Design the sheave that turns a hoist's 12 mm wire rope, at the worst place by 120°, to hang straight down. The axle lies 114 mm from the line in which the rope's centre drops. The sheave turns on two sealed ball bearings, 50 × 80 × 16 mm, with a 2.5 mm circlip between their outer rings; its groove is 83.5 mm in diameter and 2.65 mm wide. Guard bars, whose nearest surface is 129 mm from the axis, keep a slack rope in. Neighbouring sheaves on one axle are 80 mm apart. The rope pulls up to 14 kN. The sheaves run in acid fumes, and 84 are needed a year.

With 14 kN on both sides of a 120° turn, the bearings carry 2 × 14 × sin 60° = 24 kN. The rope's centre has to run at 114 mm radius, so it bends round 228 mm, 19 times its own diameter.

The groove's radius is 6.5 mm, slightly more than the rope's 6 mm, so the rope is supported without being pinched. The groove is 18 mm deep, one and a half ropes, and its flanks open at 45° in all. That puts the rim at 252 mm, 3 mm inside the guard bars, a gap that no 12 mm rope can slip through.

The width is 34.5 mm: two bearings and the circlip between them. The circlip's groove in the middle of the bore locates both. The body is a plain solid disc, turned from a C45 round. Groove and bore are cut in one chucking so that the rope runs true. It is painted.

CAD program (FreeCAD, mm):

```python
"""Sheave."""

import math
import FreeCAD as App
import Part
from FreeCAD import Vector

PRESS = 0.02
ROPE_D = 12
SHEAVE_D, SHEAVE_ROPE_D, SHEAVE_GROOVE_R, SHEAVE_FLANK = 252, 228, 6.5, 22.5
SHEAVE_BEARING, SHEAVE_CIRCLIP = (50, 80, 16), (83.5, 2.5, 2.65, 7, 8.5)  # 6010; DIN 472 80 x 2.5
SHEAVE_W = 2 * SHEAVE_BEARING[2] + SHEAVE_CIRCLIP[1]

bore, rim, half = (SHEAVE_BEARING[1] - PRESS) / 2, SHEAVE_D / 2, SHEAVE_W / 2
centre, flank = (SHEAVE_ROPE_D - ROPE_D) / 2 + SHEAVE_GROOVE_R, math.radians(SHEAVE_FLANK)
apex = centre - SHEAVE_GROOVE_R / math.sin(flank)
circlip_r, circlip_z = SHEAVE_CIRCLIP[0] / 2, SHEAVE_CIRCLIP[2] / 2

# Upper half of the section as (r, z), from the circlip groove round to the rope groove
upper = [
    (circlip_r, circlip_z),
    (bore, circlip_z),
    (bore, half - 0.5),
    (bore + 0.5, half),
    (rim - 1, half),
    (rim, half - 1),
    (rim, (rim - apex) * math.tan(flank)),
    (centre - SHEAVE_GROOVE_R * math.sin(flank), SHEAVE_GROOVE_R * math.cos(flank)),
]
lower = [(r, -z) for r, z in reversed(upper)]
points = [Vector(r, 0, z) for r, z in lower + upper]

edges = [Part.LineSegment(a, b).toShape() for a, b in zip(points, points[1:])]
# The rope seat, tangent to both flanks
edges.append(Part.Arc(points[-1], Vector(centre - SHEAVE_GROOVE_R, 0, 0), points[0]).toShape())

section = Part.Face(Part.Wire(edges))
result = section.revolve(Vector(0, 0, 0), Vector(0, 0, 1), 360)
Part.show(result)
```
